- Sixteen of these support the front floor and side steps of a riding farm machine, between two cross joists.
- Datum: the rear joist's front face and the joists' top faces.
- The front joist's rear face is 250 mm ahead. Both joists are steel box sections 30 mm high.
- A 5 mm plastic floor lies on the joist tops and must be held up at the same level. Neighbouring bearers are 85 to 145 mm apart.
- Load: a person's foot, 900 N, anywhere along one bearer.
- Below, space is free to 40 mm under the joist tops.
- Wet mud gets underneath. The whole frame is coated after joining.
- Yearly need: 1,600.

With 900 N at the middle of a 250 mm span, the bearer sees 900 × 250/4 = 56 N m at most. A 30 × 30 × 3 mm box tube with rounded corners has a section modulus of 2,450 mm³, so the stress is only 23 MPa.

A lighter tube would carry that. I keep 30 mm because top and bottom then lie flush with the joists: the floor gets one level, and the welder lays all the pieces on one flat fixture. The 3 mm wall is also easy to weld to a joist without burning through.

The piece is S355 tube sawn square to 250 mm. At 1,600 a year, one saw stop, no drilling and the same stock as the joists matter more than the 180 g that a 2 mm wall would save on each, or 2.9 kg on all sixteen. The floor needs only to rest here, so there are no screw holes.

CAD program (CadQuery, mm):

```python
"""Short bearer. Z runs forward from the rear joist's front face, and Y up; the joists' top faces are at Y = 15."""

import cadquery as cq

JOIST = (30, 30, 3)
JOIST_X = (495, 925, 1205)


def box_tube(section, length):
    w, h, wall = section
    bore = cq.Workplane("XY").rect(w - 2 * wall, h - 2 * wall).extrude(length).edges("|Z").fillet(0.5 * wall)
    return cq.Workplane("XY").rect(w, h).extrude(length).edges("|Z").fillet(1.5 * wall).cut(bore)


result = box_tube(JOIST, JOIST_X[2] - JOIST_X[1] - JOIST[0])
```
